- Locks a folding receiver mast upright on a small aircraft. The owner loosens and tightens it with the fingers, at every outing.
- All heights are above the deck, along the mast.
- The hinge's foot has a flat flange whose top is at 2.5 mm, and a fork of 9.9 mm diameter up to 17.5 mm.
- The hinge's moving half is also 9.9 mm in diameter, up to 21.2 mm. Above it is a neck threaded M8 × 1, from 23.2 to 29 mm.
- A 4 mm rod continues upward; the released part must slide up it, clear of the fork.
- Screw heads on the flange leave a free radius of 13.8 mm.
- No rattle is allowed, since a compass sits on top.
- 4,000 a year.

The simplest lock for a hinge is a tube round it. This is one turned aluminium piece with no loose parts.

The bore is 10 mm, 0.05 mm clear of the hinge all round, so neither half can swing. It reaches from the flange to 22.3 mm, and the M8 × 1 thread above it engages the neck over 5.1 mm. Screwed down, the lower edge presses on the flange and pushes the neck upward, which takes the play out of the pivot.

Once off the thread, the collar slides up the rod, since every bore in it is wider than 4 mm. The mast can fold when the collar has risen past the fork.

Outside it is 14 mm across up to 15 mm height, which gives a 2 mm wall and something to hold. It then tapers to 11 mm, and a bevel takes the top edge to 10 mm, where 1 mm remains round the thread. A 0.5 mm bevel inside the lower edge clears the corner at the fork's root.

CAD program (build123d, mm):

```python
"""Mast collar. Screwed down the knuckle's neck, it sleeves the hinge and presses on the foot's flange."""

from build123d import *

FOOT_T = 2.5
COLLAR_D = 14
COLLAR_TOP_D = 10
COLLAR_GRIP = 15
COLLAR_TOP = 28.3
COLLAR_BORE = 10
COLLAR_THREAD = 22.3
NECK_D = 8


def outline(points, radius=0):
    """A polygon with rounded corners."""
    area = sum(a[0] * b[1] - b[0] * a[1] for a, b in zip(points, [*points[1:], points[0]]))
    with BuildSketch() as shape:
        Polygon(*(points if area > 0 else points[::-1]), align=None)
        if radius:
            fillet(shape.vertices(), radius)
    return shape.sketch


def turned(points, axis=Axis.Z):
    """A solid of revolution from (radius, height) points."""
    with BuildPart() as solid:
        with BuildSketch(Plane.XZ if axis == Axis.Z else Plane.XY):
            add(outline([p[::-1] for p in points] if axis == Axis.X else points))
        revolve(axis=axis)
    return solid.part


COLLAR_PROFILE = [(COLLAR_D / 2 - 0.4, FOOT_T), (COLLAR_D / 2, FOOT_T + 0.4), (COLLAR_D / 2, COLLAR_GRIP), (COLLAR_TOP_D / 2 + 0.5, COLLAR_TOP - 0.5), (COLLAR_TOP_D / 2, COLLAR_TOP)]

r = COLLAR_BORE / 2

result = turned([*COLLAR_PROFILE, (NECK_D / 2, COLLAR_TOP), (NECK_D / 2, COLLAR_THREAD), (r, COLLAR_THREAD), (r, FOOT_T + 0.5), (r + 0.5, FOOT_T)])
```
